- This wall closes the right of a wire drawing machine. It is also one side and the roof of the electrical cabinet, which sits under the overhanging upper body.
- Datum: lower body's front left edge on the floor; x right, y back, z up, in mm.
- Lower outer face at x 1345, from z 80. The overhang's underside is at z 720. Upper outer face at x 1800, up to the roof's underside at z 1136.
- Steel front and rear walls meet it at y 12 and 716.
- Cabinet: x 1345 to 1680, y 200 to 716. Its switchgear plate, about 16 kg, hangs on four spacers on the lower face.
- Cables enter sideways at y 230, z 115, 200 and 595, in grommets for 25 mm holes.
- Cables pass up through glands M25 at (x 1402, y 300), M20 at (1640, 225) and M12 at (1385, 690), all of 1.5 pitch.
- Chains run above the overhang and drip oil. None may reach the switchgear.
- Yearly need: 40.

Oil above and switchgear below decide this part. The cabinet's roof should have no seam, so wall, overhang and upper wall are one S235 sheet, laser cut and bent twice. The bends replace two long corner welds, one of which would lie directly over the cabinet's inner edge.

The sheet is 4 mm thick, and it can be welded to the front and rear walls. One seam remains over the cabinet: the overhang's rear edge, at y 716. There the weld to the rear wall must be oil-tight and unbroken, from the lower bend to past x 1680, as oil would creep between stitches. In the overhang the three cable holes are tapped for their glands: 4 mm gives 4/1.5 = 2.7 turns, and a gland seals where a grommet would let oil creep through. The three holes in the upright face lie below the overhang, out of the drip, so plain 25 mm holes with grommets do there.

The inside bend radius is 6 mm. The sheet is 704 mm deep and fits between the front and rear walls, whose outlines follow the same step.

CAD program (build123d, mm):

```python
"""Right side."""

from build123d import *

UP = (0, 0, 1)
LEFT = (-1, 0, 0)
RIGHT = (1, 0, 0)
BACK = (0, 1, 0)
BODY_L, HEAD_X, BODY_D = 1345, 1800, 720
SILL_Z, STEP_Z, TOP_Z = 80, 720, 1140
WALL = 12
SKIN = 4
SKIN_R = 6
REAR_Y = BODY_D - SKIN
CABLE_HOLE = 25
SMALL_GLAND = 12
LARGE_GLAND = 20
LOOM_GLAND = 25
PEDAL_HOLE = (230, 115)
POWER_HOLES = [(230, 200), (230, 595)]
HEAD_HOLE, SOCKET_HOLES, SIGNAL_HOLES = (1402, 300), [(1385, 690), (1165, 110)], [(1640, 225), (1380, 140)]  # x and y


def at(point, z=UP, x=None):
    """A place: its origin, and the way its z points."""
    return Plane(point, x or (BACK if abs(z[0]) == 1 else RIGHT), z).location


def front_plane(y=0):
    """Sketches in x and z; extrudes toward the front."""
    return Plane.XZ.offset(-y)


def outline(points, plane=Plane.XY):
    """A closed outline; a third number rounds that corner, or chamfers it if it is negative."""
    with BuildSketch(plane) as sketch:
        with BuildLine():
            Polyline(*[p[:2] for p in points], close=True)
        make_face()
        for p in points:
            if len(p) > 2:
                (fillet if p[2] > 0 else chamfer)(sketch.vertices().sort_by_distance((p[0], p[1], 0))[0], abs(p[2]))
    return sketch.sketch


def folded(points, thickness, radius, plane):
    """The section of a bent sheet: one face follows the points, and the metal lies to their left."""
    ways = [(Vector(b) - Vector(a)).normalized() for a, b in zip(points, points[1:])]
    near, far = [], []
    for p, u, v in zip(points, ways[:1] + ways, ways + ways[-1:]):
        q = Vector(p) + Vector(-u.Y - v.Y, u.X + v.X) * (thickness / (1 + u.dot(v)))
        turn = u.cross(v).Z
        radii = [(), ()] if abs(turn) < 1e-6 else [(radius + thickness,), (radius,)][::1 if turn > 0 else -1]
        near.append((*p, *radii[0]))
        far.append((q.X, q.Y, *radii[1]))
    return outline(near + far[::-1], plane)


def drill(points, way, d, depth):
    """Holes that start at the points and go that way. Tapped holes are drawn at the thread's size."""
    with Locations(*[at(p, way) for p in points]):
        Cylinder(d / 2, depth, align=(Align.CENTER, Align.CENTER, Align.MIN), mode=Mode.SUBTRACT)


def on_x(points, x=0):
    return [(x, p[0], p[1]) for p in points]


with BuildPart() as side:
    extrude(folded([(BODY_L, SILL_Z), (BODY_L, STEP_Z), (HEAD_X, STEP_Z), (HEAD_X, TOP_Z - SKIN)], SKIN, SKIN_R, front_plane(REAR_Y)), REAR_Y - WALL)
    drill(on_x([PEDAL_HOLE, *POWER_HOLES], BODY_L), LEFT, CABLE_HOLE, SKIN)  # cables into the cabinet
    for hole, d in ((HEAD_HOLE, LOOM_GLAND), (SIGNAL_HOLES[0], LARGE_GLAND), (SOCKET_HOLES[0], SMALL_GLAND)):
        drill([(*hole, STEP_Z)], UP, d, SKIN)  # glands keep chain oil out of the cabinet

result = side.part
```
